A heating plate of about 28 kg is hoisted by a handle bar that runs through the sheet housing on top of it, and one hanger in each end of that housing carries the weight from the plate's bolt to the bar. Measured from the housing's end wall and the top of its floor, the M10 bolt stands 26.1 mm in, the 25.4 mm bar crosses the wall 125 mm up, and in one of the two ends an M12 cable gland sits 66 mm up, all midway between front and back. Inside, the housing is 149 mm high and 50 mm deep, the plate below works at up to 230 °C, a crooked lift may put all 275 N on one hanger, and 400 are needed a year.

The weight should go from bolt to bar without bending the housing's thin sheet. An angle does that: its foot lies under the bolt's head, and its upright runs along the end wall to the bar. It is laser-cut from 3.04 mm S235 and bent once, then welded to housing and bar.

The foot is the part that bends. If one hanger takes everything, 275 N at 24.6 mm from the upright's middle, on a section of 44 x 3.04² / 6 = 68 mm³, gives 100 MPa, well below the steel's 235.

At 44 mm wide it leaves 3 mm on each side for the housing's own bends, and at 146 mm high it reaches past the bar, so that the bar's hole is closed all round. That hole is 26 mm, enough to thread the bar through before welding.

Both hangers have the gland's hole, though only one needs it. The piece is symmetrical, so one drawing serves both ends.

CAD program (CadQuery, mm):

```python
"""Plate hanger. An angle in each end of the housing: it carries the plate from its bolt straight up to the handle bar"""

import cadquery as cq

CLEAR = {3: 3.4, 4: 4.5, 5: 5.5, 6: 6.6, 8: 9, 10: 11}  # clearance holes by thread
HEAD_W = 456
HEAD_TOP = 403
SPACER_H = 12
SPACER_X = 200
HOOD_T = 1.9
HOOD_FLOOR = HEAD_TOP + SPACER_H
BAR_D = 25.4
BAR_Y = 542
HANGER_T, HANGER_W, HANGER_FOOT, HANGER_H, HANGER_PLAY = 3.04, 44, 42, 146, 0.3
SENSOR_GLAND_Y, SENSOR_GLAND_HOLE = 483, 12.2  # gland M12


def angle(leg_x, leg_y, sheet, width):
    """Bent sheet: an L with its outer corner at the origin."""
    return (
        cq.Workplane("XY", origin=(0, 0, -width / 2))
        .polyline([(0, 0), (leg_x, 0), (leg_x, sheet), (sheet, sheet), (sheet, leg_y), (0, leg_y)])
        .close()
        .extrude(width)
        .edges(cq.selectors.NearestToPointSelector((sheet, sheet, 0)))
        .fillet(sheet)
        .edges(cq.selectors.NearestToPointSelector((0, 0, 0)))
        .fillet(2 * sheet)
    )


floor = HOOD_FLOOR + HOOD_T
hanger = angle(HANGER_FOOT, HANGER_H, HANGER_T, HANGER_W)
for y, diameter in ((BAR_Y + HANGER_PLAY, BAR_D), (SENSOR_GLAND_Y, SENSOR_GLAND_HOLE)):
    hanger = (
        hanger.copyWorkplane(cq.Workplane("YZ"))
        .pushPoints([(y - floor, 0)])
        .circle(diameter / 2 + HANGER_PLAY)
        .cutThruAll()
    )
hanger = (
    hanger.copyWorkplane(cq.Workplane("XZ"))
    .pushPoints([(HEAD_W / 2 - HOOD_T - SPACER_X, 0)])
    .circle(CLEAR[10] / 2)
    .cutThruAll()
)

result = hanger
```
